On the left end of a dosing instrument's plastic deck, this part holds up a 21 mm thick plate that carries the dosing tip. Counted from the axis of an M6 stud in the deck, which a 38 mm hand knob tightens, the deck ends 17.4 mm to the left, where the housing's side falls away at 1 degree, and 22 mm to the front, while other parts begin 18.7 mm to the right and 39 mm behind. The knob bears on a boss 24 mm across and 2 mm high, above which its rim begins. The plate's underside lies 71 mm above the deck, and its two M6 screws stand 39 mm to the left, 7 mm in front and 23 mm behind, each reaching 14 mm below it; a hand may press the tip down with 20 N, 102 mm to the left. Reagents drip on it, and 300 are made a year.

The plate hangs outside the housing while the stud stands inside its edge, so the part becomes a step: a foot on the deck and a leg beyond it. I profile it lying down from a PP block, all but the square corner between the foot's underside and the nose. A cutter that reaches 59 mm deep would leave a radius of some 6 mm there, which would ride on the deck's edge, so that step is milled from below, in the setting that drills the stud's hole. PP resists the drips, and 300 a year don't pay for a mould.

The foot is 21 mm thick and 59 mm long, which fills the deck between its front edge and the part behind. The leg is 22.5 mm thick where it leaves the foot. The foot is stressed most, at the deck's edge: 20 N at 85 mm gives 1,700 N mm on a section modulus of 59 × 21² / 6, about 0.4 MPa, which is little for PP. A 6.5 mm radius eases the inner corner and still clears the knob.

Below the deck the leg runs down to a nose 22 mm deep, 0.4 to 0.8 mm from the housing's side. It stops the part from swinging round its single stud. The two M6 threads are 16 mm deep, because plastic needs the length.

CAD program (CadQuery, mm):

```python
"""Holder bracket."""

import cadquery as cq

PITCH = {2: 0.4, 2.5: 0.45, 3: 0.5, 4: 0.7, 5: 0.8, 6: 1, 8: 1.25}
CLEAR = {2: 2.4, 2.5: 2.9, 3: 3.4, 4: 4.5, 6: 6.6}
BRACKET_Y, BRACKET_FOOT, BRACKET_H, BRACKET_SIDE, GUSSET = (-21, 38), 21, 71, -18.2, 22
HOLDER_RIGHT = -28.5
HOLDER_SCREWS = [(-39, -7), (-39, 23)]
STORE_W = 35

BRACKET_OUTLINE = [(STORE_W / 2, 0), (STORE_W / 2, BRACKET_FOOT), (-23, BRACKET_FOOT), (HOLDER_RIGHT, BRACKET_H), (-48, BRACKET_H), (-44.5, 0),
                   (BRACKET_SIDE - 2, -GUSSET), (BRACKET_SIDE, -GUSSET), (BRACKET_SIDE, 0)]


def corner(k):
    """The long edge at a corner of the outline."""
    x, z = BRACKET_OUTLINE[k]
    return cq.selectors.NearestToPointSelector((x, sum(BRACKET_Y) / 2, z))


bracket = (
    cq.Workplane("XZ", origin=(0, BRACKET_Y[0], 0))
    .polyline(BRACKET_OUTLINE)
    .close()
    .extrude(BRACKET_Y[0] - BRACKET_Y[1])
    .edges(corner(2))
    .fillet(6.5)
    .edges(corner(1) + corner(5))
    .fillet(2)
)

# knob's stud
bracket = (
    bracket.copyWorkplane(cq.Workplane("XY"))
    .circle(CLEAR[6] / 2)
    .cutBlind(BRACKET_FOOT)
)

# plate screws: thread, then the tap drill below it
top = cq.Workplane("XY", origin=(0, 0, BRACKET_H))
bracket = (
    bracket.copyWorkplane(top)
    .pushPoints(HOLDER_SCREWS)
    .hole(6, 16)
    .copyWorkplane(top)
    .pushPoints(HOLDER_SCREWS)
    .hole(6 - PITCH[6], 16 + 3 * PITCH[6])
)

result = bracket
```
